This body carries a slide's thrust, 5 kN and 25 kN in a crash, from four trains of 4.762 mm balls, running at 45° contact on a 33.25 mm circle round a right-hand four-start screw of 32 mm lead, into a bracket with a 58 H7 bore, four M8 threads on a 74 mm circle 30° either side of horizontal, 75 mm of height and an M6 grease line at one side. From mid-length, end caps seat at ±24.5 mm, each with a 44.1 mm recess 6.2 mm deep and, on a 50.5 mm circle, four M2.5 screws entering 5 mm and two 2.9 mm pegs at 68° and 248° from a screw; they pick balls up at ±28 mm in line with a screw and return them on a 47 mm circle at 45°. We need 3,000 a year from a shop that cannot grind a helix.

The races must be hard, yet they cannot be ground after hardening. Nitriding steel 31CrMoV9 solves this: it is tempered first, cut, then nitrided with little distortion and lapped. A drop forging saves cutting a wide flange from solid bar.

The races reach ±28 mm, past the cap seats, so a 44 mm nose 6 mm high carries them on and centres each cap. Balls return through 5.2 mm bores in the wall, with 1.8 mm of steel to the races and at least 2.6 mm to the outside.

The barrel is ground to 57.98 mm, with a relief for the wheel at the flange. The flange is 92 mm across, cut to 68 mm by two flats to fit the height. Its 13 mm thickness leaves 2.9 mm beside the M6 port. The cap screws are turned 12° from the port, so that their holes miss the grease passage.

The part in CadQuery (millimetres):

```python
"""Nut body."""

import cadquery as cq
from math import acos, atan, cos, degrees, pi, radians, sin, sqrt, tan

lead = 32
starts = 4
ball_d = 4.762  # 3/16 inch
ball_circle = 33.25
bore_d = 34
arch_r = 0.54 * ball_d  # each flank of the gothic arch
contact_angle = 45
flank_play = 0.02  # 0.12 of axial play on the screw
run_in = 1.7  # along the axis before each pick-up, where a race opens out and the balls take up their load
run_in_taper = 0.025  # of the radius, for each mm along the axis
return_d = 5.2
return_circle = 47
return_at = 45  # degrees from a cap screw
tangent_run = 2  # straight on from the pick-up, so that a ball lifts off the screw's flank before it turns
lift_r = 15  # levels the path over the screw's crest
bend_r = 5.5  # down into the return bore
body_len = 49  # between the shoulders on which the caps sit
nose_d = 44  # carries the races on under each cap, and centres it
nose_h = 6
nose_root_r = 0.5
barrel_d = 57.98  # 58 g6 (ISO 286), for the bracket's bore
boss_h = 1.5
flange_d = 92
flange_t = 13
flange_flats = 68
flange_corner_r = 2
flange_chamfer = 0.7
edge_break = 0.3
relief_w = 2.5  # DIN 509 E, run-out for the grinding wheel
relief_depth = 0.3
relief_r = 0.6
relief_angle = 15
bolt_d = 9  # ISO 273 clearance for M8
bolt_circle = 74
bolt_angle = 30
bolt_csk_d = 10.2
port_d = 6  # M6 x 1 for a DIN 71412 grease nipple
port_thread = 8
port_drill_d = 5
port_drill_depth = 14
grease_d = 2.1
clocking = -12  # screws and races against the flange's long axis
screw_count = 4
screw_circle = 50.5
screw_d = 2.5
screw_thread = 6
screw_drill_d = 2.05
screw_drill_depth = 8
peg_hole_d = 3
peg_hole_depth = 4
peg_at = 68  # degrees from a cap screw
drill_point = 140
ball_r = ball_circle / 2
pitch = lead / starts
lead_angle = degrees(atan(lead / (pi * ball_circle)))
arch_offset = arch_r - ball_d / 2 - flank_play
end_z = body_len / 2
nose_z = end_z + nose_h
flange_front = end_z - boss_h
flange_back = flange_front - flange_t
relief_from = flange_back - relief_w
relief_to = relief_from + relief_depth / tan(radians(relief_angle))
race_at = clocking + return_at  # where a race passes the middle of the body
grease_z = 2.5 * pitch - lead * race_at / 360  # on the land between two races
swing = degrees(acos(ball_circle / return_circle))
race_turns = 2 - 2 * swing / 360
pickup_at = return_at - swing
pickup_z = race_turns * lead / 2
pickup_h = pickup_z - end_z
full_z = pickup_z - run_in
tangent_reach = ball_r * tan(radians(swing))
pickup_x, pickup_y = cos(radians(pickup_at)), sin(radians(pickup_at))
pickup_plane = cq.Plane(
    origin=(ball_r * pickup_x, ball_r * pickup_y, 0),
    xDir=(-pickup_y, pickup_x, 0),
    normal=(pickup_x, pickup_y, 0),
)


def polar(radius, count, start=0):
    """Places spread evenly round the axis, each turned to face outward."""
    return [
        cq.Location((0, 0, 0), (0, 0, start + 360 * k / count)) * cq.Location((radius, 0, 0))
        for k in range(count)
    ]


ends = [cq.Location((0, 0, 0), (flip, 0, clocking)) * cq.Location((0, 0, end_z)) for flip in (0, 180)]
screw_places = polar(screw_circle / 2, screw_count)
peg_places = polar(screw_circle / 2, 2, peg_at)
bolt_places = polar(bolt_circle / 2, 2, -bolt_angle) + polar(bolt_circle / 2, 2, bolt_angle)


def placed(tool, places):
    """Copies of a tool, one at each place."""
    return cq.Workplane("XY").newObject([tool.val().moved(place) for place in places])


def race_path(z, angle, turn, taper=0):
    """The balls' helix from the height z at that angle, on through `turn` degrees."""
    cone_angle = degrees(atan(taper)) or 360  # 360 gives a plain cylindrical helix
    helix = cq.Wire.makeHelix(lead, lead * turn / 360, ball_r, angle=cone_angle)
    return helix.moved(cq.Location((0, 0, z), (0, 0, angle)))


def turning_path(z):
    """From a pick-up at the height z, out along the tangent, level over the screw's crest and down into the return bore."""
    rise = radians(lead_angle)
    return (
        cq.Workplane(pickup_plane)
        .moveTo(0, z)
        .line(tangent_run * cos(rise), tangent_run * sin(rise))
        .tangentArcPoint((lift_r * sin(rise), lift_r * (1 - cos(rise))))
        .hLineTo(tangent_reach - bend_r)
        .tangentArcPoint((bend_r, -bend_r))
    )


def return_path():
    """From a front pick-up, through the return bore, to a rear pick-up."""
    first = turning_path(pickup_z).wire().val()
    outward = cq.Vector(cos(radians(return_at)), sin(radians(return_at)), 0)
    last = first.rotate(cq.Vector(0, 0, 0), outward, 180)
    bore = cq.Edge.makeLine(first.endPoint(), last.endPoint())
    return cq.Wire.assembleEdges([*first.Edges(), bore, *last.Edges()])


def across(path):
    """Plane at the start of a path, square to it, with x outward."""
    start = path.startPoint()
    return cq.Plane(origin=start, xDir=cq.Vector(start.x, start.y, 0), normal=path.tangentAt(0))


def drilled(d, depth, point=drill_point):
    """A blind hole down from z = 0, with the tool's point."""
    return (
        cq.Workplane("XZ")
        .polyline([(0, 0), (0, -depth - d / 2 / tan(radians(point / 2))), (d / 2, -depth), (d / 2, 0)])
        .close()
        .revolve(360, (0, 0, 0), (0, 1, 0))
    )


def race_groove(turn, taper=0):
    """A length of the gothic-arch groove."""
    out, side = arch_offset * cos(radians(contact_angle)), arch_offset * sin(radians(contact_angle))
    half = sqrt(arch_r**2 - side**2)
    return (
        cq.Workplane(across(race_path(0, 0, turn)))
        .moveTo(-out - half, 0)
        .threePointArc((-out, arch_r - side), (-out + half, 0))
        .threePointArc((-out, side - arch_r), (-out - half, 0))
        .close()
        .sweep(race_path(0, 0, turn, taper), isFrenet=True)
    )


def return_way():
    """Two bends and the bore between; its round ends lead the balls into the races."""
    path = return_path()
    round_ends = cq.Workplane("XY").pushPoints([path.startPoint(), path.endPoint()]).sphere(return_d / 2)
    return (
        cq.Workplane(across(path))
        .circle(return_d / 2)
        .sweep(path, transition="transformed")
        .union(round_ends)
    )


def nose_slot():
    """Opens a bend toward the cap; the steel under it stays as the balls' inner guide."""
    over_pickup = (
        cq.Workplane("XY", origin=(0, 0, pickup_h))
        .pushPoints(polar(ball_r, 1, pickup_at))
        .circle(return_d / 2)
        .extrude(pitch - pickup_h)
    )
    over_return = (
        cq.Workplane("XY")
        .pushPoints(polar(return_circle / 2, 1, return_at))
        .circle(return_d / 2)
        .extrude(pitch)
    )
    return (
        turning_path(pickup_h)
        .lineTo(tangent_reach, pitch)
        .lineTo(0, pitch)
        .close()
        .extrude(return_d / 2, both=True)
        .union(over_pickup)
        .union(over_return)
    )


# The races are turned, nitrided and lapped, not carburised and ground, since the grinder follows no helix
lengths = 6
length = 2 * full_z / lengths
groove, eased = race_groove(360 * length / lead), race_groove(360 * run_in / lead, run_in_taper)
way, slot = return_way(), nose_slot()
screw_hole = drilled(screw_drill_d, screw_drill_depth).union(drilled(screw_d, screw_thread, 90))
port = drilled(port_drill_d, port_drill_depth).union(drilled(port_d, port_thread, 90))
grease_hole = cq.Workplane("XY").circle(grease_d / 2).extrude(ball_r - flange_d / 2)
peg_hole = drilled(peg_hole_d, peg_hole_depth)
r, neck, nose_r = barrel_d / 2, barrel_d / 2 - relief_depth, nose_d / 2

flat_y = flange_flats / 2
flat_x = sqrt((flange_d / 2) ** 2 - flat_y**2)
flange = (
    cq.Workplane("XY", origin=(0, 0, flange_back))
    .moveTo(-flat_x, -flat_y)
    .lineTo(flat_x, -flat_y)
    .threePointArc((flange_d / 2, 0), (flat_x, flat_y))
    .lineTo(-flat_x, flat_y)
    .threePointArc((-flange_d / 2, 0), (-flat_x, -flat_y))
    .close()
    .extrude(flange_t)
    .edges("|Z")
    .fillet(flange_corner_r)
    .faces("|Z")
    .edges()
    .chamfer(flange_chamfer)
    .faces(">Z")
    .workplane()
    .pushPoints(bolt_places)
    .cskHole(bolt_d, bolt_csk_d, 90)
    .faces("<Z")
    .workplane()
    .pushPoints(bolt_places)
    .cskHole(bolt_d, bolt_csk_d, 90)
)

barrel = (
    cq.Workplane("XZ")
    .moveTo(0, -nose_z)
    .lineTo(nose_r - edge_break, -nose_z)
    .lineTo(nose_r, -nose_z + edge_break)
    .lineTo(nose_r, -end_z - nose_root_r)
    .tangentArcPoint((nose_root_r, nose_root_r))
    .lineTo(r - edge_break, -end_z)
    .lineTo(r, -end_z + edge_break)
    .lineTo(r, relief_from)
    .lineTo(neck, relief_to)
    .lineTo(neck, flange_back - relief_r)
    .tangentArcPoint((relief_r, relief_r))
    .lineTo(r + relief_r, flange_back)
    .lineTo(r, flange_front)
    .lineTo(r, end_z - edge_break)
    .lineTo(r - edge_break, end_z)
    .lineTo(nose_r + nose_root_r, end_z)
    .tangentArcPoint((-nose_root_r, nose_root_r))
    .lineTo(nose_r, nose_z - edge_break)
    .lineTo(nose_r - edge_break, nose_z)
    .lineTo(0, nose_z)
    .close()
    .revolve(360, (0, 0, 0), (0, 1, 0))
)

body = flange.union(barrel).faces(">Z").workplane(origin=(0, 0, 0)).hole(bore_d)
body = body.cut(placed(screw_hole, [end * place for end in ends for place in screw_places]))
body = body.cut(placed(peg_hole, [end * place for end in ends for place in peg_places]))

port_place = cq.Location((flange_d / 2, 0, grease_z), (0, 90, 0))
body = body.cut(placed(port, [port_place])).cut(placed(grease_hole, [port_place]))

for z in (k * length - full_z for k in range(lengths)):
    turns = polar(0, starts, race_at + 360 * z / lead)
    body = body.cut(placed(groove, [cq.Location((0, 0, z)) * turn for turn in turns]))

for before, stretch in ((run_in, eased), (0, groove)):
    rise = cq.Location((0, 0, pickup_h - before))
    turns = polar(0, starts, pickup_at - 360 * before / lead)
    body = body.cut(placed(stretch, [end * rise * turn for end in ends for turn in turns]))

body = body.cut(placed(way, polar(0, starts, clocking)))
body = body.cut(placed(slot, [end * turn for end in ends for turn in polar(0, starts)]))

result = body
```
